Two of these cross a mower under its 3 mm steel deck and hold up a frame for a 14 kg engine that runs at 3,600 rpm, and for about 8 kg of generator, cutter, pulleys and fuel.

- It fits between two side plates 540 mm apart and is welded to them and to the deck along its top.
- Two lengthwise members meet one of its faces, 64 mm either side of the middle.
- On the rear one, a rubber flap is held to the back face by five ST4.8 tapping screws, at 0, 120 and 240 mm either side of the middle and 12.5 mm below the deck.
- Beneath the front one, the highest part of the cutter passes 34 mm below the deck.
- A 3 g bump must not bend it, and the engine must not shake it at its natural frequency.
- Front and rear should be the same part; 600 a year.

Stiffness counts more than strength here, because the engine shakes at 60 Hz. A closed tube gives the most for its weight, so I use S235 square tube, 25 mm with a 1.5 mm wall, sawn to 540 mm.

A bump puts 22 x 3 x 9.81 = 647 N on it at worst, half at each lengthwise member, 206 mm from the side plates. That is 67 N m, and on a section modulus of about 990 mm³ it gives 67 MPa.

A 20 mm tube would carry that too, but it has only half the stiffness. Welded to the deck, the 25 mm frame should bounce at over 80 Hz, which is still to be tested. It also leaves 9 mm above the cutter.

Five 3.8 mm holes through the back wall take the flap's screws. They also let hot air out while the ends are welded shut, so the front beam keeps them as well.

The model, in build123d:

```python
"""Engine beam, along x from one end, with the tube's axis on y = z = 0, its top toward +z and its rear wall toward -y.
Runs from side plate to side plate; the holes in its rear wall take the flap's screws and vent it for welding"""

from build123d import *

DECK_W = 546
SKIRT_T = 3
INNER_W = DECK_W - 2 * SKIRT_T
TUBE_WALL = 1.5
TUBE_R = 2.5
BEARER = 25
FLAP_SCREW_Y = (-240, -120, 0, 120, 240)
FLAP_PILOT_D = 3.8
ON_FLOOR = (Align.CENTER, Align.CENTER, Align.MIN)


def bar(d, a, b, mode=Mode.ADD):
    """Adds or cuts a round from point a to point b."""
    way = Vector(b) - Vector(a)
    with Locations(Plane(a, z_dir=way)):
        Cylinder(d / 2, way.length, align=ON_FLOOR, mode=mode)


def square_tube(side, length):
    """Square tube along x from 0."""
    with BuildPart() as tube:
        with BuildSketch(Plane.YZ):
            RectangleRounded(side, side, TUBE_R)
            RectangleRounded(side - 2 * TUBE_WALL, side - 2 * TUBE_WALL, TUBE_R - TUBE_WALL, mode=Mode.SUBTRACT)
        extrude(amount=length)
    return tube.part


with BuildPart() as beam:
    add(square_tube(BEARER, INNER_W))
    for y in FLAP_SCREW_Y:
        bar(FLAP_PILOT_D, (INNER_W / 2 + y, -BEARER, 0), (INNER_W / 2 + y, 0, 0), Mode.SUBTRACT)

result = beam.part
```
